Support the outer end of a belt roller's pin in a robot's leg. The pin carries 4.4 kN at peak, pulled toward -x, and about half of it arrives here.

Datum: the pin's axis at the face of the leg's web; x away from the strands, y across, z off the web.
- The web is 5 mm of aluminium 7075 and may be tapped.
- The pin is 12 mm in diameter and ends at z = 26, with a 0.5 mm chamfer.
- Roller and belt fill a radius of 22 mm up to z = 21.4.
- Both strands run off toward -x, beyond y = ±16.
- A clamp on the strand at -y comes down to x = -23. It fills everything below y = -13.7 up to z = 21, and everything below y = -5.5 from there up.
- The leg's lower member slides past at z = 29.

Ten a year; it must come off to change the belt.

A support from one side would twist, so this is a bridge with a foot on each side of the roller. One foot has to stand inside the belt's loop, between the strands.

The outer foot is 16 × 26 mm. The inner one is only 17.5 mm wide and set over to +y. The bridge above it is cut back to the same line, y = -4.5, which leaves 1 mm to the passing clamp. Both feet start 23 mm from the axis, 1 mm clear of roller and belt.

The bridge plate is 4.5 mm thick, from z = 21.5 to 26, and leaves 3 mm to the lower member. The bore's lead-in and the pin's chamfer take 0.5 mm each, so the pin bears 2,300 / (12 × 3.5) = 55 MPa in it.

The pull tends to lift the outer foot with 2.3 kN × 23.75 / 62 = 0.9 kN, so that foot has two M4 screws and the inner one has one. Their heads lie in 6 mm wells. Milled from one block of 7075, the bracket has no joints to work loose.

CAD program (build123d, mm):

```python
"""Roller bracket."""

import math
from functools import cache
from build123d import *

CLEAR = {2.5: 2.9, 3: 3.4, 4: 4.5, 5: 5.5, 6: 6.6}
WELL = {2.5: 5, 3: 6.5, 4: 8, 5: 10, 6: 11}
LEAD_IN = 0.5
ROLLER_W = 21.5
PIN_D = 12
EAR = 4.5
X = Vector(1, 0, 0)
Z = Vector(0, 0, 1)
UNDER = (Align.CENTER, Align.CENTER, Align.MAX)
CUT = Mode.SUBTRACT


def on(out, points):
    """Places at these points of a face that looks along out."""
    return [Plane(origin=p, z_dir=out).location for p in points]


def wrapped(*circles):
    """The outline of a string laid anticlockwise round circles (x, y, r): a negative r is a hollow, 0 a corner."""
    normals = []
    for (x0, y0, r0), (x1, y1, r1) in zip(circles, circles[1:] + circles[:1]):
        lean = math.acos(max(-1, min(1, round((r0 - r1) / math.hypot(x1 - x0, y1 - y0), 12))))
        normals.append(math.atan2(y1 - y0, x1 - x0) - lean)
    touch = lambda c, a: Vector(c[0] + c[2] * math.cos(a), c[1] + c[2] * math.sin(a))
    with BuildSketch(mode=Mode.PRIVATE) as sketch:
        with BuildLine():
            for k, c in enumerate(circles):
                way = math.copysign(1, c[2])
                sweep = way * ((way * (normals[k] - normals[k - 1])) % math.tau)
                start, end, onward = touch(c, normals[k - 1]), touch(c, normals[k]), touch(circles[(k + 1) % len(circles)], normals[k])
                if (end - start).length > 1e-5:
                    ThreePointArc(start, touch(c, normals[k - 1] + sweep / 2), end)
                if (onward - end).length > 1e-5:
                    Line(end, onward)
        make_face()
    return sketch.sketch


def rounded(*corners):
    """An anticlockwise polygon (x, y, corner radius)."""
    circles = []
    for before, (x, y, r), after in zip(corners[-1:] + corners[:-1], corners, corners[1:] + corners[:1]):
        a, b = Vector(before[0] - x, before[1] - y).normalized(), Vector(after[0] - x, after[1] - y).normalized()
        centre = Vector(x, y) + (a + b) * (r / abs(a.cross(b).Z))
        circles.append((centre.X, centre.Y, r if a.cross(b).Z < 0 else -r))
    return wrapped(*circles)


def oblong(x0, x1, y0, y1, r=0):
    (x0, x1), (y0, y1) = sorted((x0, x1)), sorted((y0, y1))
    return rounded((x0, y0, r), (x1, y0, r), (x1, y1, r), (x0, y1, r))


def slab(sketch, start, end, along=Z, mode=Mode.ADD):
    """Extrudes a sketch between two values of an axis. Its coordinates are (x, y) along Z, (y, z) along X, (x, z) along Y."""
    plane = Plane.XY if along == Z else Plane.YZ if along == X else Plane.XZ
    extrude(Pos(along * min(start, end)) * (plane * sketch), abs(end - start), dir=along, mode=mode)


def drill(places, d, depth):
    with Locations(*places):
        Cylinder(d / 2, depth, align=UNDER, mode=CUT)


def counterbore(places, m, depth, well):
    drill(places, CLEAR[m], depth)
    drill(places, WELL[m], well)


def seat(places, d, depth):
    """A bore with a lead-in."""
    drill(places, d, depth)
    with Locations(*places):
        Cone(d / 2, d / 2 + LEAD_IN, LEAD_IN, align=UNDER, mode=CUT)


BRACKET_FOOT = 31
BRIDGE_SCREWS = (BRACKET_FOOT, -7), (BRACKET_FOOT, 7), (-BRACKET_FOOT, 4)


@cache
def make_roller_bracket():
    """Bridges the roller. One foot stands inside the belt's loop, narrow enough for the clamp on the strand to pass."""
    top, end = ROLLER_W + EAR, BRACKET_FOOT + 5
    with BuildPart() as bracket:
        slab(wrapped((0, 0, 13), (end, -10, 3), (end, 10, 3), (-end, 10, 3), (-end, -1.5, 3), (-15.9, -10.5, -6)), ROLLER_W, top)
        slab(oblong(BRACKET_FOOT - 8, BRACKET_FOOT + 8, -13, 13, 3), 0, ROLLER_W)
        slab(oblong(-BRACKET_FOOT - 8, 8 - BRACKET_FOOT, -4.5, 13, 3), 0, ROLLER_W)
        seat(on(-Z, [(0, 0, ROLLER_W)]), PIN_D, EAR)
        counterbore(on(Z, [(x, y, top) for x, y in BRIDGE_SCREWS]), 4, top, top - 20)
    return bracket.part


result = make_roller_bracket()
```
